- Purpose: carry the drive from a toy's motor past its waist joint, reducing the speed on the way.
- It runs loose on a 2 mm steel shaft along x, which is the datum axis.
- Input: a 10-tooth, module 0.5 pinion at 12.5 mm centres, spanning x = 14.9 to 17.4. The speed must fall 4 to 1.
- Output: a 38-tooth, module 0.5 wheel at 12.5 mm centres, spanning x = 13.4 to 14.9. The input and output axes swing round the shaft relative to each other.
- Endwise it stands between a fixed wall at x = 9.7 and a turning crank wheel, whose three bosses end at x = 17.0 within 6.8 mm of the axis.
- Torque 6 mN m at stall; about 1,200 rpm in use.
- Greased once, never serviced. 100,000 a year.

A 4 to 1 step from 10 teeth asks for 40. The output's centre distance leaves 12 teeth for the small gear. One compound piece holds both, and because it turns on the joint's own axis, both meshes survive the folding.

The 40-tooth wheel spans x = 15.45 to 16.85, inside the pinion's width and 0.55 mm clear of the output wheel. The 12 teeth run from 12.0 to 15.45. At stall they carry 6/3 = 2 N on 1.5 mm of face, 2/(1.5 × 0.5 × 0.25) = 11 MPa, which is easy for acetal.

A 4.4 mm hub fills the space down to x = 9.9. The piece is then 6.95 mm long in a 7.3 mm gap and has 0.35 mm of end play. The bore is 2.15 mm, a greased running fit, with a lead-in at the hub.

It is moulded with its gate 8 mm from the axis, so that the stub can't rub on the bosses.

The model, in CadQuery:

```python
"""Idler."""

import math
import cadquery as cq

DRAFT = 0.8
SHAFT = 2.0
RUNNING = SHAFT + 0.15  # the shafts run greased in moulded holes
LEAD_IN = 0.3
MODULE, PRESSURE_ANGLE, BACKLASH = 0.5, 20, 0.12
SMALL_TEETH = 12
IDLER_TEETH = 40
HUB = 4.4
IDLER_X = (9.9, 12.0, 15.45, 16.85)  # hub, pinion, wheel


def polar(radius, degrees):
    return radius * math.cos(math.radians(degrees)), radius * math.sin(math.radians(degrees))


def teeth(count, start, end):
    """An involute spur gear about X with a tooth at +Y."""
    pitch = MODULE * count / 2
    base = pitch * math.cos(math.radians(PRESSURE_ANGLE))
    root, tip = pitch - 1.25 * MODULE, pitch + MODULE
    thick = (math.pi * MODULE - BACKLASH) / 2

    def involute(radius):
        angle = math.acos(min(base / radius, 1))
        return math.tan(angle) - angle

    def point(radius, tooth, side):
        half = math.degrees(thick / (2 * pitch) + involute(pitch) - involute(radius))
        return polar(radius, 360 * tooth / count + side * half)

    foot = base if base > root + 0.2 else root
    profile = cq.Workplane("YZ", origin=(start, 0, 0)).moveTo(*point(root, 0, -1))
    for k in range(count):
        if k > 0:
            profile = profile.lineTo(*point(root, k, -1))
        if foot > root:
            profile = profile.lineTo(*point(foot, k, -1))
        profile = (
            profile.threePointArc(point(pitch, k, -1), point(tip, k, -1))
            .lineTo(*point(tip, k, 1))
            .threePointArc(point(pitch, k, 1), point(foot, k, 1))
        )
        if foot > root:
            profile = profile.lineTo(*point(root, k, 1))
    return profile.close().extrude(end - start)


entry, pinion, wheel, back = IDLER_X

hub_end = HUB / 2 - (pinion - entry) * math.tan(math.radians(DRAFT))
hub = (
    cq.Workplane("XY")
    .polyline([(entry, 0), (pinion, 0), (pinion, HUB / 2), (entry, hub_end)])
    .close()
    .revolve(360, (0, 0, 0), (1, 0, 0))
)
bore = cq.Workplane("YZ", origin=(entry, 0, 0)).circle(RUNNING / 2).extrude(back - entry)

result = (
    hub.union(teeth(SMALL_TEETH, pinion, wheel))
    .union(teeth(IDLER_TEETH, wheel, back))
    .cut(bore)
    # The chamfer at the mouth of the hole.
    .faces("<X")
    .edges(cq.selectors.RadiusNthSelector(0))
    .chamfer(LEAD_IN)
)
```
